One link of a small robot's track; 61 identical ones make a loop. Datum: one hinge axis at the track's outer edge, x along the track, y inboard, z toward the floor.

Hinge pitch is 8 mm. The pin is 1.2 mm wire, 37 mm long, entering from y = 0, with a gripping zone of 1.27 mm effective diameter from y = 4 to 8. Sprocket rings push on 3 mm hinge barrels at y = 0.5 to 2.5 and y = 30 to 32. Wheel rims run at y = 2 to 11.5 and 29.3 to 37. Between them is a groove at least 5.5 mm deep, which must keep the track in line.

Links bend 18 degrees round the sprocket. Pull is 12 N, 35 N at stall. The track runs dry on indoor floors, drifts 0.5 mm sideways, and needs 366,000 links a year.

At 366,000 a year, each link should come out of the mould finished. Acetal runs dry on steel pins and wears slowly. Core pins from both sides form the hinge holes.

Four knuckles on one axis interleave with three narrow ones of the next link, 0.25 mm apart. The narrow ones total 6.6 mm with 0.8 mm on each side of the pin: 35 / (2 x 0.8 x 6.6) = 3.3 MPa at stall. Their holes are 1.4 mm, so the pin turns there; a 1.25 mm hole in the outermost knuckle grips it.

The 1.5 mm shoe starts at y = 3.5, which leaves the barrel ends free for the outer sprocket ring. A window from y = 29 to 33 admits the inner one. Both have 1 mm of side room.

Two horns, 5 mm high, run in the wheels' groove with 0.3 mm of play and bevelled tips. Bars 2.8 mm high and slanted ribs form the tread.

CAD program (build123d, mm):

```python
"""Track link."""

import math
from build123d import *

TRACK_OUT = 43  # from the plate to the track's outer edge
PITCH = 8
LINK_W = 38
KNUCKLE_R = 1.5  # also the shoe's thickness
PIN_HOLE, PIN_SEAT, PIN_GRIP = 1.4, 1.3, 1.25  # the pin turns in the first, lies in the second and has its knurl in the third
PIN_MOUTH = 1.8  # lead-in at the outer edge
BAR_KNUCKLES = ((0, 8.5), (11.2, 17.3), (20, 24.3), (27, LINK_W))  # these carry the tread bars
KNUCKLE_GAP, KNUCKLE_LEAD = 0.25, 0.3  # to the next link's knuckles, which lie between them, and their lead-in
BAR_H, BAR_TOP = 2.8, 2.2
PAD_H, PAD_TOP = 2, 2.2  # the low pads on the short knuckles
BAR_NOSE, BAR_END = 3.5, 35.5  # the bars round down over this length at the outer edge, and again before the inner tab
SHOE_Y = (3.5, 35.5)
TOOTH_WINDOW = (29, 33)  # for the sprocket's inner teeth: both rings have 1 mm of side room, twice what the wheels let the track drift
TAB_L = 3.4
RIBS = ((4.2, 5), (7.9, 7.2), (11.9, 13.2), (16.6, 15.4), (20.7, 22.6), (28, 26.2), (33.7, 33.7))  # y at the bar and at the free end
RIB_W, RIB_H = 0.9, 1.4
HORN_W, HORN_T, HORN_H, HORN_TAPER = 4, 2, 5, 0.2
HORN_PLAY = 0.3  # from each horn to the rim that guides it
HORN_LEAD, HORN_LEAD_H = 0.8, 3  # bevel that leads the horn's tip in between the rims
PIN_D = 1.2
PIN_KNURL = (4, 8)  # from the head: it grips where the shoe backs the knuckle, clear of the stub that the teeth push on
WHEEL_OUT, WHEEL_W = 41, 35
RIM_W = 9.5
INNER_RIM_W = 7.7
DRAFT = math.tan(math.radians(1))
GROOVE = (WHEEL_OUT - WHEEL_W + INNER_RIM_W, WHEEL_OUT - RIM_W)  # between a wheel's rims
HORNS = ((TRACK_OUT - GROOVE[1] + HORN_PLAY, 1), (TRACK_OUT - GROOVE[0] - HORN_PLAY, -1))  # y of the guiding face, and the way to its back
PIN_SHIFT = (PIN_HOLE - PIN_D) / 2  # the free holes lie this much inside the pins, so that a pulled track has the sprocket's pitch
SHOE_X = (KNUCKLE_R + KNUCKLE_GAP, PITCH - KNUCKLE_R - KNUCKLE_GAP)
PAD_KNUCKLES = [(a[1] + KNUCKLE_GAP, b[0] - KNUCKLE_GAP) for a, b in zip(BAR_KNUCKLES, BAR_KNUCKLES[1:])]
OUTER_BORE = [(PIN_MOUTH, 0), (PIN_HOLE, 0.4), (PIN_HOLE, SHOE_Y[0]), (PIN_GRIP, PIN_KNURL[0]), (PIN_GRIP, BAR_KNUCKLES[1][1] + KNUCKLE_GAP)]  # diameter at y
INNER_BORE = [(PIN_SEAT, BAR_KNUCKLES[2][0] - KNUCKLE_GAP), (PIN_SEAT, LINK_W)]


def across(y):
    """Sketch x and z at that y; extrusions run toward -y."""
    return Plane.XZ.offset(-y)


def knuckle(x, height, top, shoe_to):
    """A hinge barrel at x with its tread, joined to the shoe."""
    with BuildSketch() as profile:
        with Locations((x, 0)):
            Circle(KNUCKLE_R)
        Polygon((x - KNUCKLE_R, 0), (x + KNUCKLE_R, 0), (x + top / 2, height), (x - top / 2, height), align=None)
        if shoe_to is not None:
            with Locations(((x + shoe_to) / 2, 0)):
                Rectangle(abs(shoe_to - x), KNUCKLE_R, align=(Align.CENTER, Align.MAX))
    return profile.sketch


def pin_bore(x, steps):
    """A stepped hole along y at x, from its diameters at each y."""
    with BuildPart() as bore:
        with BuildSketch():
            Polygon((x, steps[0][1]), *[(x + diameter / 2, y) for diameter, y in steps], (x, steps[-1][1]), align=None)
        revolve(axis=Axis((x, 0, 0), (0, 1, 0)))
    return bore.part


bar, pad = knuckle(0, BAR_H, BAR_TOP, None), knuckle(PITCH, PAD_H, PAD_TOP, SHOE_X[1])
with BuildPart() as link:
    # the shoe, with the window for the inner teeth and the tab at the inner edge
    with BuildSketch():
        with Locations((SHOE_X[0], SHOE_Y[0])):
            Rectangle(SHOE_X[1] - SHOE_X[0], SHOE_Y[1] - SHOE_Y[0], align=Align.MIN)
        for y0, y1 in BAR_KNUCKLES:
            with Locations((0, max(y0, SHOE_Y[0]))):
                Rectangle(TAB_L, y1 - max(y0, SHOE_Y[0]), align=Align.MIN)
        with Locations((0, TOOTH_WINDOW[0])):
            Rectangle(PITCH, TOOTH_WINDOW[1] - TOOTH_WINDOW[0], align=Align.MIN, mode=Mode.SUBTRACT)
    extrude(amount=-KNUCKLE_R)
    # knuckles
    for profile, spans in ((bar, BAR_KNUCKLES), (pad, PAD_KNUCKLES)):
        for y0, y1 in spans:
            extrude(across(y0) * profile, amount=y1 - y0, dir=(0, 1, 0))
    with BuildSketch(Plane.YZ):
        with BuildLine():
            Polyline((0, KNUCKLE_R), (0, BAR_H), (BAR_NOSE, BAR_H))
            TangentArc((BAR_NOSE, BAR_H), (0, KNUCKLE_R), tangent=(-1, 0))
        make_face()
        with BuildLine():
            Polyline((BAR_END, KNUCKLE_R), (LINK_W, KNUCKLE_R), (LINK_W, BAR_H), (BAR_END - BAR_NOSE, BAR_H))
            TangentArc((BAR_END - BAR_NOSE, BAR_H), (BAR_END, KNUCKLE_R), tangent=(1, 0))
        make_face()
    extrude(amount=KNUCKLE_R, both=True, mode=Mode.SUBTRACT)
    # lead-ins on the short knuckles
    with BuildSketch():
        for y0, y1 in PAD_KNUCKLES:
            for y, way in ((y0, 1), (y1, -1)):
                Polygon((PITCH + KNUCKLE_R / 2, y), (PITCH + KNUCKLE_R, y + way * KNUCKLE_LEAD), (PITCH + KNUCKLE_R, y), align=None)
    extrude(amount=PAD_H, both=True, mode=Mode.SUBTRACT)
    # slanted ribs
    with BuildSketch():
        for y0, y1 in RIBS:
            Polygon((1, y0 - RIB_W / 2), (SHOE_X[1], y1 - RIB_W / 2), (SHOE_X[1], y1 + RIB_W / 2), (1, y0 + RIB_W / 2), align=None)
    extrude(amount=RIB_H)
    # guide horns, which run in the wheels' groove
    tip = HORN_W / 2 - HORN_TAPER
    root, end = -KNUCKLE_R, -KNUCKLE_R - HORN_H
    for y, way in HORNS:
        with BuildPart():
            with BuildSketch(across(y)):
                with BuildLine():
                    neck = end + tip
                    Polyline((PITCH / 2 - tip, neck), ((PITCH - HORN_W) / 2, root), ((PITCH + HORN_W) / 2, root), (PITCH / 2 + tip, neck))
                    ThreePointArc((PITCH / 2 - tip, neck), (PITCH / 2, end), (PITCH / 2 + tip, neck))
                make_face()
            extrude(amount=HORN_T, dir=(0, way, 0))
            with BuildSketch(Plane.YZ):
                Polygon((y, root), (y + way * DRAFT * (HORN_H - HORN_LEAD_H), end + HORN_LEAD_H), (y + way * HORN_LEAD, end),
                        (y + way * (HORN_T - HORN_TAPER), end), (y + way * HORN_T, root), align=None)
            extrude(amount=PITCH, both=True, mode=Mode.INTERSECT)
    # pin holes
    for x, steps in ((0, OUTER_BORE), (0, INNER_BORE), (PITCH - PIN_SHIFT, [(PIN_HOLE, 0), (PIN_HOLE, LINK_W)])):
        add(pin_bore(x, steps), mode=Mode.SUBTRACT)

result = link.part
```
